The cross pin in an air gripper is twisted sideways by the jaws it drives. At each end, a sliding part must pass that side load to the body.

- Body slot: hard-anodised aluminium, 7 mm wide. It starts at the front cover and has a round end centred 15 mm behind the cover's seat. Its walls stand from 9 to 17.5 mm from the piston's axis, and a jaw slides across their inner end, just inside 9 mm.
- Pin: hardened, 4 m6, square to the slot's length; its centre moves from 5.5 to 13 mm behind the seat.
- Height along the pin, from the piston's axis: a roller ends at 8.9 mm and a plastic closure begins at 17.65 mm.
- Side load: up to 325 N, either way.
- The body must outlast this part, which the hire workshop replaces.
- EP grease, light dust.
- Make 3,000 a year.

Since the body must not wear first, the shoe is phosphor bronze, softer than the hardcoat and a good partner for it. It is milled from bar, with the flats and the reamed pin hole cut in one set-up so that they stay parallel.

A round bush would touch the slot on a line. This shoe has flats 3.5 mm long, with round ends. That is nearly all the slot allows: with the pin fully back, the flats stop 0.25 mm before the slot's round end, and with the pin forward the shoe clears the cover by 0.3 mm.

It is 8.5 mm high, 7.9 mm after its 0.3 mm chamfers. The worst load gives 325 / (3.5 × 7.9) = 12 MPa. A width of 6.9 mm leaves 0.1 mm in the slot, and the 4.04 mm hole lets the shoe swivel on the pin and lie flat.

The part in CadQuery (millimetres):

```python
"""Guide shoe. Takes the twist that the two jaws put on the drive pin into the body, on flat faces; it is the softer part, and is renewed when worn.
The origin is on the pin's axis, in the end face toward the roller; X runs along the slot."""

import cadquery as cq

LEAD = 0.3  # lead-in chamfer
SLOT_W, SLOT_END_X = 7, 15  # centre of the round end
STROKE = 7.5
PIN_X = 5.5
PIN_D = 4
PIN_AS_SOLD = PIN_D + 0.01  # m6
PIN_HOLE = PIN_AS_SOLD + 0.03  # a slip fit in driver, rollers and shoes
SHOE_W, SHOE_H, SHOE_END_ROOM = SLOT_W - 0.1, 8.5, 0.25  # it slides on hardcoat, in slots cut from two sides
SHOE_FLAT = 2 * (SLOT_END_X - PIN_X - STROKE - SHOE_END_ROOM)

shoe = (
    cq.Workplane("XY")
    .slot2D(SHOE_FLAT + SHOE_W, SHOE_W)
    .extrude(SHOE_H)
    .faces(">Z")
    .workplane()
    .hole(PIN_HOLE)
    .faces("|Z")
    .edges()
    .chamfer(LEAD)
)

result = shoe
```
